Hold a round glass lens, 60 mm in diameter (+0 / -0.1) and 2.4 mm thick at its edge, and give its stem something to pull on. At least 50 mm of the glass must stay in view.

Measured from the lens centre, the stem's parts are these. An M3 stud points outward; its flat head is 6 mm across and 0.9 mm high, and the 3.0 mm square neck below it must be kept from turning. Outside lies a saddle, 9 mm wide inside, with its flat at 32.0 mm and a wing rising at 26 degrees on each side. The stem is tightened with 0.7 N m, and none of that may reach the glass.

Pushing the lens loads the mount with up to 0.23 N m. Lenses are not sorted or fitted one by one. Plan for 100,000 a year.

A band wrapped from strip wastes little material and needs no joining. It is DC01, ordered temper rolled (DC01+C390, yield 310 MPa), 8 mm wide and 0.5 mm thick, with a square hole pierced at each end, bent, wrapped and nickel plated.

Rather than pinch the glass by drawing the ends together, I let them leave it as 26 degree ramps and lap as two flat lugs on the saddle. The inner lug lies 31.0 mm from the lens centre, so the stud's head stays 0.1 mm off the glass. Head, lugs and saddle clamp as a solid stack, and the lens feels nothing. The 3.1 mm square holes key the stud, and each lug runs 3.4 mm past the middle to leave metal beyond its hole. A push on the lens twists each ramp with half of the 0.23 N m, about 180 MPa in shear. That is all the temper rolled strip bears before the saddle's wings take their share; soft DC01 may yield at 80 MPa.

The seat is 60.2 mm, so any lens drops in. Both edges are then rolled in until they grip the glass, which takes up the tolerance: by 10 degrees on a 60.0 mm lens, as drawn, and by 14 on a 59.9 mm one. The view stays at least 58.5 mm wide. Along the ramps the rolled edges run out flat.

The part in FreeCAD (millimetres):

```python
"""Rim."""

from math import cos, radians, sin, tan
import FreeCAD as App
import Part
from FreeCAD import Vector

LENS_D = 60
RIM_W = 8
RIM_T = 0.5
RIM_BORE, RIM_LAND, RIM_LIP, RUN_OUT = 60.2, 1.2, 0.6, 3.5  # seat of the 60 mm lens, +0 / -0.1; the band's edges are rolled in until they grip it
RAMP, KNEE_R, LUG_END, LAP_GAP = 26, 4, 3.4, 0.02  # the band's ends leave the glass as ramps and lap as two flat lugs
HEAD_H = 0.9
LUG_HOLE = 3.1
RIM_R, HEAD_AT = (RIM_BORE + RIM_T) / 2, RIM_BORE / 2 + HEAD_H  # head, lugs and saddle are one solid stack on the stem, clear of the glass
LUGS_AT = [HEAD_AT + RIM_T / 2 + n * (RIM_T + LAP_GAP) for n in (0, 1)]
KNEES_X = [(RIM_R - at * cos(radians(RAMP))) / sin(radians(RAMP)) for at in LUGS_AT]
RAMPS = [(Vector(side * sin(radians(RAMP)), 0, -cos(radians(RAMP))), Vector(-side * cos(radians(RAMP)), 0, -sin(radians(RAMP)))) for side in (1, -1)]  # directions out from the glass and down each ramp


def band_section(lip):
    """Across the band, x outward: a land round the glass, and edges that lean in by lip."""
    r = RIM_BORE / 2
    inside = [(r - lip, -RIM_W / 2), (r, -RIM_LAND / 2), (r, RIM_LAND / 2), (r - lip, RIM_W / 2)]
    return [*inside, *[(x + RIM_T, y) for x, y in inside[::-1]]]


def section_wire(ramp, lip, offset=0):
    """The band's section, offset down a ramp."""
    out, down = ramp
    points = [out * x + Vector(0, y, 0) + down * offset for x, y in band_section(lip)]
    return Part.makePolygon(points + points[:1])


lip = RIM_LIP

band = Part.Face(section_wire(RAMPS[1], lip)).revolve(Vector(0, 0, 0), Vector(0, 1, 0), 360 - 2 * RAMP)

knee = (KNEE_R + RIM_T / 2) * tan(radians(RAMP / 2))  # from the corner to each end of its bend
for side, ramp, knee_x, at in zip((1, -1), RAMPS, KNEES_X, LUGS_AT):
    run_out = Part.makeLoft([section_wire(ramp, lip), section_wire(ramp, 0, RUN_OUT)], True, True)

    out, down = ramp
    edge = Vector(0, -RIM_W / 2, 0)
    center = Vector(side * (knee_x - knee), -RIM_W / 2, -at + KNEE_R + RIM_T / 2)
    halfway = Vector(side * sin(radians(RAMP / 2)), 0, -cos(radians(RAMP / 2)))
    faces = []
    for t in (0, RIM_T):  # the side towards the glass, then the outer side
        start = out * (RIM_BORE / 2 + t) + down * RUN_OUT + edge
        bend = [center + d * (KNEE_R + t) for d in (out, halfway, Vector(0, 0, -1))]
        end = Vector(-side * LUG_END, -RIM_W / 2, bend[2].z)
        faces.append((start, bend, end))
    (start_in, bend_in, end_in), (start_out, bend_out, end_out) = faces
    profile = Part.Wire([
        Part.LineSegment(start_in, bend_in[0]).toShape(),
        Part.Arc(*bend_in).toShape(),
        Part.LineSegment(bend_in[2], end_in).toShape(),
        Part.LineSegment(end_in, end_out).toShape(),
        Part.LineSegment(end_out, bend_out[2]).toShape(),
        Part.Arc(*bend_out[::-1]).toShape(),
        Part.LineSegment(bend_out[0], start_out).toShape(),
        Part.LineSegment(start_out, start_in).toShape(),
    ])
    lug = Part.Face(profile).extrude(Vector(0, RIM_W, 0))
    band = band.fuse(run_out).fuse(lug)

band = band.cut(Part.makeBox(LUG_HOLE, LUG_HOLE, LENS_D, Vector(-LUG_HOLE / 2, -LUG_HOLE / 2, -LENS_D)))

result = band.removeSplitter()
Part.show(result)
```
